Two of these, 60 mm apart in height, hold a reactor's upright 55 mm steel tube to a 50 mm wide post whose face lies 75 mm behind the tube's axis; that makes 40 a year. Two M6 screws, 28 mm apart, come through the post and reach 12 mm in, and a cap in front is held by two M6 screws 72 mm apart that end 15 mm behind the axis: the upper cap squeezes the tube, while the lower one seats 1 mm behind the axis and only guides. A shove at the lid loads the upper saddle with 2.4 kN, from any side; the tube is earthed through it by an M4 ring terminal on top, and the lower one's side edges must store four lid claws, 18 mm wide, that close to 23.9 mm.

Both places get the same block, milled from 6061-T6 plate and left bare, because an anodised skin would insulate the tube from the earth terminal.

The block is 90 mm wide and 24 mm thick, so the stored claws grip its edges just before they close. Its front face lies 1 mm behind the tube's axis. The 55 mm trough is thus slightly less than a half circle, and the tube can be laid in from the front. The same face seats the guiding cap and leaves the squeezing cap its gap.

The M6 threads at the back are 17 mm deep, more than the screws' 12 mm. A sideways shove tips the block over the post's edge, and the far screw carries 2.4 x 75 / 39 = 4.6 kN. The cap's threads lie 36 mm from the axis, which leaves 5.5 mm of metal beside the trough. The M4 thread stands midway between the rear screws.

The part in CadQuery (millimetres):

```python
"""Saddle."""

import cadquery as cq

COARSE = {3: 0.5, 4: 0.7, 5: 0.8, 6: 1, 8: 1.25, 10: 1.5}  # ISO 261 pitch
CORE = {d: round(d - pitch, 1) for d, pitch in COARSE.items()}
TAP_ROOM = 3
KF50_TUBE = 55
Y_POST_FACE = 75
SADDLE_W, SADDLE_T, SADDLE_GAP, SADDLE_CORNER = 90, 24, 2, 8
SADDLE_SCREW = 6
SADDLE_SCREW_X = 14
SADDLE_TAP = 17
CAP_SCREW_X = 36
CAP_TAP = 17
EARTH_SCREW = 4
EARTH_TAP = 9
EARTH_Y = 62

tube = cq.Workplane("XY").circle(KF50_TUBE / 2).extrude(SADDLE_T / 2, both=True)

saddle = (
    cq.Workplane("XY", origin=(0, SADDLE_GAP / 2, 0))
    .box(SADDLE_W, Y_POST_FACE - SADDLE_GAP / 2, SADDLE_T, centered=(True, False, True))
    .edges("|Z and >Y")
    .chamfer(SADDLE_CORNER)
    .cut(tube)
)

# post screws, from the post face
saddle = (
    saddle.copyWorkplane(cq.Workplane("ZX", origin=(0, Y_POST_FACE, 0)))
    .pushPoints([(0, -SADDLE_SCREW_X), (0, SADDLE_SCREW_X)])
    .hole(SADDLE_SCREW, SADDLE_TAP)
    .pushPoints([(0, -SADDLE_SCREW_X), (0, SADDLE_SCREW_X)])
    .hole(CORE[SADDLE_SCREW], SADDLE_TAP + TAP_ROOM)
)

# cap screws, depths measured from the tube axis
saddle = (
    saddle.copyWorkplane(cq.Workplane("XZ"))
    .pushPoints([(-CAP_SCREW_X, 0), (CAP_SCREW_X, 0)])
    .hole(SADDLE_SCREW, CAP_TAP)
    .pushPoints([(-CAP_SCREW_X, 0), (CAP_SCREW_X, 0)])
    .hole(CORE[SADDLE_SCREW], CAP_TAP + TAP_ROOM)
)

# earth screw
saddle = (
    saddle.copyWorkplane(cq.Workplane("XY", origin=(0, 0, SADDLE_T / 2)))
    .pushPoints([(0, EARTH_Y)])
    .hole(EARTH_SCREW, EARTH_TAP)
    .pushPoints([(0, EARTH_Y)])
    .hole(CORE[EARTH_SCREW], EARTH_TAP + TAP_ROOM)
)

result = saddle
```
